Disposable tips are pushed onto the end of this part, and air passes through it between tip and piston. Heights are from its lower end.

- Tip: bore 5.2 mm at the rim, narrowing 0.07 mm per mm. It takes the standard cone: 4.75 mm across the end, widening 0.07 mm per mm for 10 mm. The rim seats at 7.
- Ejector sleeve, around the part: bore 6 mm at 8.3, widening evenly to 11 mm at 78.8, then at least 17.4 mm from 81.9 and 19.6 mm from 87.8.
- Piston: 4.5 mm, its end coming down to 65.8. Keep the air space below it small.
- Seal: flange 9.4 mm across and 1.2 mm thick, to be squeezed 17%. Its lip, 6.9 mm across, hangs 1.5 mm lower.
- Retainer: 11.8 mm across, on top of the seal, with its underside at 85.8.
- Guide tube: M13 x 1 external thread from 87 to 94.
- Ejector spring: 15.8 mm inside, 18 mm outside, standing at 94 with up to 10.3 N.

Stabbing into a rack gives 90 N upward. Vapour, ethanol, 121 °C steam. 40,000 a year.

Cone, air passage and seal seat in one piece leave no joint between seal and tip that could leak. PVDF bears vapour, ethanol and steam. I mould it with the cone whole in the cavity, so no parting line crosses the face that seals the tip.

- **Cone:** the standard size. At 7 mm depth the tip's bore is 4.71 mm, so it is stretched by 0.04 mm.
- **End ring:** a 2.6 mm hole leaves 12.4 mm², and 90 N gives 90/12.4 = 7 MPa, low for PVDF.
- **Bore:** 4.84 mm at 64.8, just below the piston's lowest point, then tapering to 2.6 mm. That keeps the air space small and lets the core draw.
- **Outside:** it widens from 5.45 mm above the cone to 9.2 mm at 79.8, inside the sleeve all the way.
- **Seal seat:** 10.2 mm across and 1.0 mm deep, which squeezes the flange by 17%. A pocket 1.8 mm deep leaves the lip free.
- **Top:** the M13 x 1 thread runs down to the retainer's floor. An 18.4 mm flange carries the ejector spring.

The part in CadQuery (millimetres):

```python
"""Shaft."""

import cadquery as cq

CONE_Z, CONE_D, CONE_L, TAPER = 43, 4.75, 10, 0.07  # tip cone 200
GUIDE_Z = 130
JOINT_D = 13
JOINT_L = 7
SHAFT_L = GUIDE_Z + JOINT_L - CONE_Z
LIP_H = 1.5
GLAND_R = 5.1
GLAND_H = 1
RETAINER_T = 1.2
RETAINER_Z = GUIDE_Z - RETAINER_T

floor = RETAINER_Z - CONE_Z
seat = floor - GLAND_H
shaft = (
    cq.Workplane("XZ")
    .polyline([
        (1.3, 0),
        (CONE_D / 2, 0),
        ((CONE_D + TAPER * CONE_L) / 2, CONE_L),
        (4.6, seat - 5),
        (5.6, seat - 2),
        (7.9, floor - 1.3),
        (8, SHAFT_L - 1.5),
        (9.2, SHAFT_L - 1.5),
        (9.2, SHAFT_L),
        (JOINT_D / 2, SHAFT_L),
        (JOINT_D / 2, floor),
        (GLAND_R, floor),
        (GLAND_R, seat),
        (3.6, seat),
        (3.4, seat - LIP_H - 0.3),
        (2.6, seat - LIP_H - 0.6),
        (2.42, seat - 20),
    ])
    .close()
    .revolve(360, (0, 0, 0), (0, 1, 0))
)

result = shaft
```
